- Joins a gauge's pointer to its spindle. A thumb pushes it on. A technician must be able to pull it off by hand and refit it at another angle, with no key or screw.
- Heights are from the pointer's rear face, positive toward the glass.
- Pointer: aluminium, 0.5 mm thick, with a 4.2 mm hole in an 8.4 mm eye. It stays on this part for good.
- Spindle: nickel silver with a 1:10 taper, 1.72 mm in diameter at height -2.4 and 1.37 mm at its end, height 1.1 mm.
- Behind the pointer: a fixed bush with a 4 mm bore, its front end at -1.1 mm. Don't touch it.
- Glass at 2.4 mm.
- It carries the pointer's weight and shaking, and 0.14 N·mm from the spindle while the pointer rests on its stop. It must not slip or wobble.
- Dry, -60 to +60 °C.
- Volume: 50,000 a year.

The joint has to hold without a fastener and still come apart, which is what a slow taper does. At 1:10 each side slopes by only 0.05. Dry brass on nickel silver has more friction than that, so the hub stays where it is pushed.

The bore runs from 1.70 to 1.35 mm, 0.02 mm under the spindle at the same heights. A thumb cannot close that: 0.02 mm on a 1.5 mm diameter is 1.3%, well past brass's yield, and would take hundreds of newtons. So the hub stops and grips about 0.02 × 10 = 0.2 mm forward of the heights given, which still leaves 2.4 - 1.1 - 0.2 = 1.1 mm to the glass. At a friction of 0.2, a 50 N push presses the tapers together with 50 / (0.2 + 0.05) = 200 N. That holds 0.2 × 200 × 0.76 = 30 N·mm, against the 0.14 N·mm from the spindle, and takes about 200 × (0.2 - 0.05) = 30 N to pull off. Whether it comes off easily by hand is to be tested.

A 3.5 mm long bore keeps the pointer from wobbling. There is little room in front, so most of that length lies behind the pointer. The 3.2 mm shank reaches into the bush's 4 mm bore with 0.4 mm of air all round.

The pointer sits on a 4 mm seat, between a 6.4 mm head and a rim staked out to 4.8 mm behind.

Cold heading suits the volume: the shank is extruded, the head upset over a tapered punch that forms the bore, and the last web pierced. C260 brass is ductile enough for that and for staking.

CAD program (CadQuery, mm):

```python
"""Hub."""

import cadquery as cq

POINTER_T = 0.5
POINTER_Z = 29.6
HUB_HEAD_D = 6.4
HUB_HEAD_T = 0.6
HUB_SEAT = 4
HUB_D = 3.2
HUB_L = 2
NOSE_D = 1.7
NOSE_TAPER = 1 / 10
STAKE_LIP = 0.8
STAKE_T = 0.4
HUB_Z, HUB_TOP = POINTER_Z - STAKE_T - HUB_L, POINTER_Z + POINTER_T + HUB_HEAD_T
HUB_STEPS = HUB_Z - POINTER_Z, [(HUB_D, HUB_L), (HUB_SEAT + STAKE_LIP, STAKE_T), (HUB_SEAT, POINTER_T), (HUB_HEAD_D, HUB_HEAD_T)]
HUB_BORE = [((NOSE_D - (z - HUB_Z) * NOSE_TAPER) / 2, z - POINTER_Z) for z in (HUB_Z, HUB_TOP)]


def stepped(z, steps):
    """A round piece along z."""
    part = cq.Workplane("XY")
    for d, length in steps:
        part = part.union(cq.Workplane("XY", origin=(0, 0, z)).circle(d / 2).extrude(length))
        z += length
    return part


def taper(wide, narrow):
    return (
        cq.Workplane("XZ")
        .polyline([(0, wide[1]), wide, narrow, (0, narrow[1])])
        .close()
        .revolve(360, (0, 0, 0), (0, 1, 0))
    )


result = stepped(*HUB_STEPS).cut(taper(*HUB_BORE))
```
